The encoder cable of a motor is held between the cover and a loose block; you are designing the block. We need 50,000 a year.

Measure z rearward from the plane where the two meet, y up from the motor's axis, x from the middle. The cover has a notch for the block, 24.6 mm wide, floor at y = 24.5, open above and behind. The cable stands upright at x = 0, z = 0, in a rubber bush of 9.4 mm diameter that should be squeezed to 9 mm; the cover holds the front half of it up to y = 36. Pilot holes for 2.2 mm tapping screws, 6.8 mm deep, are at (±7, 31.5). The screws are 12 mm long, with heads 4.2 mm across and 1.8 mm high.

Nothing may stand more than 10 mm behind the meeting plane. Expect oily mist, up to 80 °C.

The block presses the rubber bush and takes two small screws, so it is a plain moulding in flame-rated, glass-filled PBT.

It is 24 mm wide and starts at y = 24.8, which leaves 0.3 mm to the notch on each side and below. The screws can then pull it flat onto the cover. A half-round groove of 9 mm diameter squeezes the bush by 0.2 mm a side.

Depth follows from the screws. The block is 8 mm deep with 2 mm recesses for the heads, so the heads sit just below the rim round its rear face. Six of the screw's 12 mm then reach the cover, short of the 6.8 mm hole's end.

Beside the groove the block would be thick and would sink as it cools. Two pockets, 4.4 by 2.4 mm and 4.5 mm deep, open toward the cover and leave walls of about 1.5 mm round them. At 6 mm deep, their floors would lie level with those of the head recesses, and only 0.4 mm would be left between their edges, right beside the screw's seat; 4.5 mm leaves 1.5 mm there too. The 3.2 mm behind the pockets is less than the 3.7 mm between each screw's hole and the block's end. The mould parts at the meeting plane.

CAD program (build123d, mm):

```python
"""Cable clamp. Its z runs rearward from the split, its y from the motor's axis."""

import math
from build123d import *

draft = 1
m2_clear = 2.4
cable_at = 91
block_w = 24
block_top = 36
notch_floor = 24.5
clamp_end_at = 99
clamp_play = 0.3
clamp_screw_x = 7
clamp_screw_y = 31.5
clamp_head_hole_d = 5
clamp_head_depth = 2
clamp_rim, clamp_panel_depth = 1, 0.3
bush_d = 9
UP = (Align.CENTER, Align.CENTER, Align.MIN)
DOWN = (Align.CENTER, Align.CENTER, Align.MAX)


def lean(depth, angle=draft):
    return depth * math.tan(math.radians(angle))


clamp_holes = [(clamp_screw_x, clamp_screw_y), (-clamp_screw_x, clamp_screw_y)]


def pad(width, length, corner, z=0, centre=(0, 0)):
    with BuildSketch(Plane.XY.offset(z)) as outline:
        with Locations(centre):
            RectangleRounded(width, length, corner)
    return outline.sketch


depth, foot = clamp_end_at - cable_at, notch_floor + clamp_play
with BuildPart() as clamp:
    extrude(pad(block_w, block_top - foot, 0.8, 0, (0, (block_top + foot) / 2)), depth, taper=draft)
    fillet(clamp.faces().sort_by(Axis.Z)[-1].edges(), 0.5)
    extrude(pad(block_w - 2 * clamp_rim, block_top - foot - 2 * clamp_rim, 0.4, depth, (0, (block_top + foot) / 2)), -clamp_panel_depth, mode=Mode.SUBTRACT)
    with Locations(Plane((0, 0, 0), (1, 0, 0), (0, 1, 0))):
        Cylinder(bush_d / 2, 2 * block_top, align=UP, mode=Mode.SUBTRACT)
    with Locations(*clamp_holes):
        Cone(m2_clear / 2 + lean(depth, 0.6), m2_clear / 2, depth, align=UP, mode=Mode.SUBTRACT)
    with Locations(*[(x, y, depth) for x, y in clamp_holes]):
        Cylinder(clamp_head_hole_d / 2, clamp_head_depth, align=DOWN, mode=Mode.SUBTRACT)
    for side in (-1, 1):
        extrude(pad(4.4, 2.4, 0.6, 0, (side * (clamp_screw_x + 1.2), foot + 2.7)), depth - clamp_head_depth - 1.5, taper=draft, mode=Mode.SUBTRACT)  # cored, to 1.5 short of the head recesses

result = clamp.part
```
